- Closes a UHV gate valve's body and carries its mechanism, which draws out with it.
- Datum: joint face's centre, x lengthwise.
- Body flange, 111 x 50 mm: mouth 84.4 x 20.3; M5 threads at x = 0, ±25, ±50 with y = ±19.2, and at (±50, 0); 5 mm dowels, 4 proud, at ±(14, 20.7). Its knife ridge runs 1.2 mm outside the mouth, tip 0.35 below the face.
- Gasket: 1 mm copper, reaching 4 mm beyond the mouth.
- At x = 24: a bellows tube, 25.9 mm outside, and a drive housing with a 49 mm foot and M4 screws at ±19, ±9 from there. A stem passes with a 14.4 mm long cross pin; its link then leans towards the centre.
- At x = 36.5: a link bracket with a foot 9 x 16 x 2 mm.
- The drive pulls outward with up to 1.5 kN.
- 1e-10 mbar, 200 °C bakeout; 500 a year.

Everything here must line up with one joint face, so the bonnet is milled from one 304 plate, 111 x 50 x 12.7 mm. Tube and bracket are brazed in.

- **Seal:** a 90° ridge stands in a 0.8 mm well, opposite the body's. Its tip is 0.35 mm below the face, so closing the plates bites 0.15 mm into each side of the copper. Twelve M5 screws at 5 N m give about 60 kN (12 x 5/(0.2 x 0.005)), or 280 N/mm over the 212 mm ridge.
- **Screw heads:** sunk 5.2 mm, because the housing's foot covers some of them.
- **Tube seat:** 26 mm across and 8.7 deep, which leaves a 3.2 mm floor above the well (12.7 - 8.7 - 0.8), and 1.2 mm where the bracket's seat, 2 mm deeper, runs under it.
- **Passage:** 18 x 17 mm, to pass the 14.4 mm pin. It is centred at x = 21.5, towards the side where the link leans.
- **Housing threads:** in blind holes 8 mm deep, so they don't open the vacuum.
- **Leak check:** a shallow groove at each end leads helium to the gasket.

The model, in CadQuery:

```python
"""Bonnet."""

import cadquery as cq

PLAY = 0.05
CLEAR, CORE = {3: 3.4, 4: 4.5, 5: 5.5}, {3: 2.5, 4: 3.3, 5: 4.2, 6: 5, 8: 6.8}  # drills for screws
CORNERS = [(i, j) for i in (-1, 1) for j in (-1, 1)]
SEAM_W = 1.2
SEAM_DEPTH = 0.2
PLATE_L, PLATE_W, PLATE_T, PLATE_R = 111, 50, 12.7, 3
BOLT = 5
BOLT_PITCH = 25
BOLT_ROW = 19.2
BOLT_SINK = (9.5, 5.2)
BOLTS = [(i * BOLT_PITCH, j * BOLT_ROW) for j in (-1, 0, 1) for i in range(-2, 3) if j or abs(i) == 2]
DOWEL = 5
DOWELS = [(-14, -20.7), (14, 20.7)]
SNIFF_W, SNIFF_DEPTH = 6, 0.6  # leak-check grooves
MOUTH_L, MOUTH_W, MOUTH_R = 84.4, 20.3, 2.7
RIDGE, CREST_W, WELL_OUT, WELL_DEPTH = 1.2, 0.1, 4.2, 0.8  # a 90 degree knife ridge and its well, measured from the mouth
GASKET_T, BITE = 1, 0.15  # 5 N m on the screws closes the plates
RIDGE_DEPTH = GASKET_T / 2 - BITE
RIDGE_H = WELL_DEPTH - RIDGE_DEPTH
RIDGE_IN, RIDGE_OUT = RIDGE - CREST_W / 2 - RIDGE_H, RIDGE + CREST_W / 2 + RIDGE_H
SNIFF_END = MOUTH_L / 2 + WELL_OUT + 0.7
ACT_Y = 24
FOOT_BOLT = 4
FOOT_TAP = 6.5
FOOT_DRILL = 8
FOOT_X = 19
FOOT_Y = 9
FOOT_BOLTS = [(i * FOOT_X, j * FOOT_Y) for i, j in CORNERS]
TUBE_D = 26
TUBE_SEAT = 8.7
PASS_L, PASS_W, PASS_R, PASS_Y = 18, 17, 4, 21.5  # the fork's way through the bonnet
EYE = 9
ANCHOR_W = 16
ANCHOR_R = 2.2
ANCHOR_DEPTH = 2
PIVOT = 116.5 + 36.5j


def rounded(length, width, r, x=0):
    return cq.Sketch().push([(x, 0)]).rect(length, width).reset().vertices().fillet(r).reset()


def seal_line(out):
    return rounded(MOUTH_L + 2 * out, MOUTH_W + 2 * out, MOUTH_R + out)


PLATE_OUTLINE = rounded(PLATE_L, PLATE_W, PLATE_R)
JOINT_FACE = rounded(PLATE_L - 2 * SEAM_W, PLATE_W - 2 * SEAM_W, PLATE_R - SEAM_W)
ANCHOR_SEAT = rounded(EYE + PLAY, ANCHOR_W + PLAY, ANCHOR_R, PIVOT.imag)
PASSAGE = rounded(PASS_L, PASS_W, PASS_R, PASS_Y)


def slab(outline, height):
    return cq.Workplane("XY").placeSketch(outline).extrude(height)


def ridge():
    """The bonnet's knife ridge, crest down."""
    outer, inner = (
        cq.Workplane("XY")
        .placeSketch(
            seal_line(RIDGE + side * CREST_W / 2).moved(cq.Location((0, 0, RIDGE_DEPTH))),
            seal_line(foot).moved(cq.Location((0, 0, WELL_DEPTH))),
        )
        .loft(ruled=True)
        for foot, side in ((RIDGE_OUT, 1), (RIDGE_IN, -1))
    )
    return outer.cut(inner)


def seal_recess():
    """What is cut from a joint face: the gasket's recess round the ridge, the rim, and the leak-check grooves."""
    rim = slab(PLATE_OUTLINE, SEAM_DEPTH).cut(slab(JOINT_FACE, SEAM_DEPTH))
    well = slab(seal_line(WELL_OUT), WELL_DEPTH).cut(ridge())
    grooves = (
        cq.Workplane("XY")
        .pushPoints([(-PLATE_L / 2, 0), (PLATE_L / 2, 0)])
        .slot2D(PLATE_L - 2 * SNIFF_END + SNIFF_W, SNIFF_W)
        .extrude(SNIFF_DEPTH)
    )
    return rim.union(well).union(grooves)


bonnet = (
    slab(PLATE_OUTLINE, PLATE_T)
    .cut(seal_recess())
    .cut(slab(PASSAGE, PLATE_T))
    .cut(slab(ANCHOR_SEAT, WELL_DEPTH + ANCHOR_DEPTH))
    .copyWorkplane(cq.Workplane("XY", origin=(0, 0, PLATE_T)))
    .pushPoints(BOLTS)
    .cboreHole(CLEAR[BOLT], *BOLT_SINK)
    .pushPoints(DOWELS)
    .hole(DOWEL + 2 * PLAY)
    .copyWorkplane(cq.Workplane("XY", origin=(ACT_Y, 0, PLATE_T)))
    .pushPoints([(0, 0)])
    .hole(TUBE_D, TUBE_SEAT)
    .pushPoints(FOOT_BOLTS)
    .hole(FOOT_BOLT, FOOT_TAP)
    .pushPoints(FOOT_BOLTS)
    .hole(CORE[FOOT_BOLT], FOOT_DRILL)
)

result = bonnet
```
